Two belts run inside a robot's forearm, one to bend the wrist and one to turn the tool. One pulley design should serve both motors and one driven shaft: three an arm, 3,600 a year.

The belts are HTD, 3 mm pitch, 300 long and 6 wide, at 120 mm centres, running 1:1.

All three shafts are Ø8 and stand 10.5 mm out of their shoulder, with an M3 thread in the end and a 2 × 2 key reaching 4.8 mm from the axis. From the shoulder, the belt's track must start at 3.5 mm. On the motors, a brake with a Ø16 bore reaches 2 mm past the shoulder. On the driven shaft the shoulder is a bearing's inner ring, Ø12.9 outside, and the pulley may touch nothing else of the bearing. So keep it small there, within Ø12.9 for the first 2 mm. A loose washer on the end screw closes the outer side.

Peak torque is 0.48 N m, at up to 6,100 rpm.

With a 300 mm belt at 120 mm centres, 60 mm of belt is left for the two half turns: 20 teeth on each pulley. The pitch radius is 9.55 mm, so the belt pulls with only 0.48 / 0.00955 = 50 N.

That allows turned 6061-T6 with milled grooves and a broached keyway. At 6,100 rpm a light pulley also costs the small motors less torque when they speed up.

A Ø12 nose, 2.5 mm long, clears what lies behind. The fixed rim is 1 mm thick and Ø22, and the track is 7.5 mm long for the 6 mm belt. In all that is 11 mm, 0.5 more than the shaft, so the end screw and washer clamp the pulley and not the shaft.

The keyway leaves about 2.8 mm up to the nearest groove. The thinnest wall is in the nose, 0.9 mm at the keyway's corners. That is enough, as the key pushes with only 0.48 / 0.004 = 120 N, and most of its length lies beyond the nose.

The model, in CadQuery:

```python
"""Wrist pulley."""

import math
import cadquery as cq

# The HTD belt
pitch = 3
width = 6

# The pulley
teeth = 20
bore = 8
nose_d, nose_length = 12, 2.5
rim = 1  # thickness
edge = 0.3

# A pulley's outside radius: the pitch line runs in the belt's cords.
radius = teeth * pitch / math.tau - 0.38
rim_d = round(2 * radius + pitch + 0.5)
foot = nose_length + rim
top = foot + width + 1.5

# An HTD groove: the radius of its bottom, how far out that is centred, and the radius on the teeth's tips.
r, tip = 0.95, 0.3
centre = round(math.sqrt((radius + 0.02 - tip) ** 2 - (r + tip) ** 2), 2)

# Keyway for the 8 mm shaft: width and depth of seat of its DIN 6885 key
w, deep = 2, 1.2
keyway_top = bore / 2 - deep + w + 0.2

r_nose, r_rim, r_bore = nose_d / 2, rim_d / 2, bore / 2
r_teeth = round(2 * radius, 2) / 2

# The turned shape, with every outside corner chamfered
pulley = (
    cq.Workplane("XZ")
    .polyline([
        (r_nose - edge, 0),
        (r_nose, edge),
        (r_nose, nose_length),
        (r_rim - edge, nose_length),
        (r_rim, nose_length + edge),
        (r_rim, foot - edge),
        (r_rim - edge, foot),
        (r_teeth, foot),
        (r_teeth, top - edge),
        (r_teeth - edge, top),
        (r_bore + edge, top),
        (r_bore, top - edge),
        (r_bore, edge),
        (r_bore + edge, 0),
    ])
    .close()
    .revolve(360, (0, 0, 0), (0, 1, 0))
)

# Belt grooves, rounded over onto the tips of the teeth
s = tip * math.sqrt(0.5)
groove = (
    cq.Workplane("XY", origin=(0, 0, foot))
    .moveTo(centre, -r)
    .threePointArc((centre - r, 0), (centre, r))
    .threePointArc((centre + s, r + tip - s), (centre + tip, r + tip))
    .lineTo(centre + 3 * tip, r + tip)
    .lineTo(centre + 3 * tip, -r - tip)
    .lineTo(centre + tip, -r - tip)
    .threePointArc((centre + s, -r - tip + s), (centre, -r))
    .close()
    .extrude(width + 2)
)
for i in range(teeth):
    pulley = pulley.cut(groove.rotate((0, 0, 0), (0, 0, 1), i * 360 / teeth))

keyway = cq.Workplane("XY").box(keyway_top, w, top, centered=(False, True, False))

result = pulley.cut(keyway)
```
